- One fixed post ends the travel of three plates that turn on the same shaft in a snap-action switch.
- It stands on a 5 mm steel frame with an 8.2 mm hole, 23 mm from the shaft's axis. Heights below are from the frame's top face.
- The handle's cam meets it between 0.6 and 3.6 mm, the drive disc between 7.4 and 10.4, and the rotor's crank between 11.2 and 14.2.
- A spring rod's eye, 17 mm across, comes to 18.9 mm from the post, centre to centre, at heights of 4 to 7 mm.
- The cam presses with 21 Nm / 23 mm = 910 N when someone heaves on the handle.
- Disc and crank are thrown against it by a spring. The blow is estimated at 8 kN; count all of it at the crank.
- It must last 8,000 operations.
- 1,500 a year, for dry indoor use.

The blow lands high on the post, 12.7 mm above the frame, so bending at the foot decides its shape.

- **Foot, 17 mm across and 5.5 mm high:** 8,000 N x 12.7 mm / 482 mm³ = 210 MPa just above the weld. A plain 14 mm post would see 380 MPa there, above the yield of S355.
- **Upper part, 14 mm across:** the lever is only 7.2 mm above the step, and 8,000 x 7.2 / 269 mm³ is again about 210 MPa.
- **Step:** it lies between cam and disc, so each plate meets one plain cylinder. The cam works against the foot, disc and crank against the upper part.
- **Height:** 14.2 mm, level with the crank's top, so the crank strikes with nearly its full thickness.
- **Spigot:** 8 mm across and 4 mm long in the 5 mm frame, so it can't touch the wall below and hold the foot off its seat.

It is turned from S355 bar and projection welded to the frame. A flat underside would spread the current too thin to fuse soundly, and a fillet round the foot would foul the cam, which runs 0.6 mm above the frame. So the underside has a pointed ridge, which melts down in the weld: a ring 10.5 mm across inside, 16.5 mm outside and 1 mm high. Fused over that whole width, the weld sees 8,000 x 12.7 / 369 mm³ = 276 MPa, still below the yield of S355. Metal squeezed out round the foot is dressed to under 0.4 mm high, clear of the cam. The 8 kN is an estimate, so the weld is to be tested.

CAD program (build123d, mm):

```python
"""Stop post. The frame's top face is at z = 6.5."""

from build123d import *

SHEET = 1.5
PLATE = 3
PIN_D = 6
FRAME_T = 5
ROD_Z = 12
CRANK_Z = 17.7
PIN_TOP = CRANK_Z + PLATE
STOP_D = 14
STOP_FOOT_D = 17
SPIGOT_D = 8
RIDGE_BORE = 10.5
RIDGE_D = 16.5
RIDGE_H = 1
GROOVE_D = 4
GROOVE_W = 0.8
UP = (Align.CENTER, Align.CENTER, Align.MIN)
STOP_POST = [SHEET + 1, (SPIGOT_D, SHEET + FRAME_T), (STOP_FOOT_D, ROD_Z), (STOP_D, PIN_TOP)]


def make_ring(bore, d, height):
    with BuildPart() as ring:
        Cylinder(d / 2, height, align=UP)
        Hole(bore / 2)
    return ring.part


steps = STOP_POST
bore = 0
grooves = ()
edge = 0.3

with BuildPart() as piece:
    z = steps[0]
    for d, top in steps[1:]:
        with Locations((0, 0, z)):
            Cylinder(d / 2, top - z, align=UP)
        z = top
    if edge:
        chamfer(piece.edges().sort_by(Axis.Z)[-1], edge)
    if bore:
        Hole(bore / 2)
    for z in grooves:
        with Locations((0, 0, z)):
            add(make_ring(GROOVE_D, PIN_D + 1, GROOVE_W), mode=Mode.SUBTRACT)
    foot = SHEET + FRAME_T
    with BuildSketch(Plane.XZ):  # ridge for projection welding, drawn before it melts into the frame
        with BuildLine():
            Polyline((RIDGE_BORE / 2, foot), ((RIDGE_BORE + RIDGE_D) / 4, foot - RIDGE_H), (RIDGE_D / 2, foot), close=True)
        make_face()
    revolve(axis=Axis.Z)

result = piece.part
```
